The lower end of a 20 mm air cylinder needs a removable closure that is also the piston's stop. Heights are from the housing's base: a 22 mm circlip lies at 1.5 to 2.5 mm, its lugs reaching in to 14.6 mm diameter; above its groove the bore narrows by a 30° cone from 22 to 21 mm, and a 1 mm air feed enters at 5.6 mm. The piston's boss, 10.9 mm across, must land at 3.6 mm with up to 520 N, with a 17 mm magnet ring around it that ends 0.2 mm higher. Air at 8 bar presses down with 277 N, a 19 × 1 mm O-ring seals, nothing may stand below the base, and 800 are needed each year.

Three heights rule this piece: the circlip, the piston's landing and the air feed. I turn it from 6061-T6 in two chuckings and anodise it.

The flange, 21.7 mm across, rests on the circlip, and its cone stops in the bore's own cone, so the cap can't slide up into the cylinder. The rim is 2.7 mm high and ends at 5.2 mm, which leaves the feed open. The O-ring groove is cut 0.76 mm deep in the rim, which with 0.04 mm of play to the bore's wall gives a 1 mm cord 0.8 mm of room.

A dish, 17.6 mm wide and 1.6 mm deep, lets the magnet dip in and puts the landing at 3.6 mm. That leaves only 1.1 mm of floor, so a hub 12.5 mm across stands 2.1 mm out below. It makes the metal 3.2 mm thick under the piston's boss, passes inside the circlip's lugs and ends 0.4 mm short of the base.

The model, in CadQuery:

```python
"""Cap. Its cone stops in the housing's lead-in, and its flange bears on the circlip. z = 0 is the flange's underside, 2.5 mm above the housing's base."""

import math
import cadquery as cq

EDGE = 0.2  # edge break
LEAD = 0.3  # lead-in chamfer
SEAL_LEAD_ANGLE = 30  # lead-in of a bore that takes a seal, from its wall
CAP_BORE = 21
STATIC_GROOVE_W = 1.3
STATIC_GROOVE_DEPTH = 0.8
CAP_D, CAP_H, CAP_FLANGE_D, CAP_LAND, CAP_HUB_D, CAP_HUB_H = 20.92, 2.7, 21.7, 0.9, 12.5, 2.1
CAP_DISH_D, CAP_DISH = 17.6, 1.6
SEAL_SLOPE = math.tan(math.radians(SEAL_LEAD_ANGLE))
CAP_CONE = (CAP_FLANGE_D - CAP_D) / 2 / SEAL_SLOPE

r, flange, hub, dish = CAP_D / 2, CAP_FLANGE_D / 2, CAP_HUB_D / 2, CAP_DISH_D / 2
root, groove_top = CAP_BORE / 2 - STATIC_GROOVE_DEPTH, CAP_LAND + STATIC_GROOVE_W
cap = (
    cq.Workplane("XZ")
    .polyline([
        (0, -CAP_HUB_H), (hub - LEAD, -CAP_HUB_H), (hub, LEAD - CAP_HUB_H), (hub, 0), (flange, 0), (flange, CAP_LAND - CAP_CONE),
        (r, CAP_LAND), (root, CAP_LAND), (root, groove_top), (r, groove_top),
        (r, CAP_H - EDGE), (r - EDGE, CAP_H),
        # the magnet dips into the dish, and the piston's boss stops on its floor
        (dish + LEAD, CAP_H), (dish, CAP_H - LEAD), (dish, CAP_H - CAP_DISH), (0, CAP_H - CAP_DISH),
    ])
    .close()
    .revolve(360, (0, 0, 0), (0, 1, 0))
)

result = cap
```
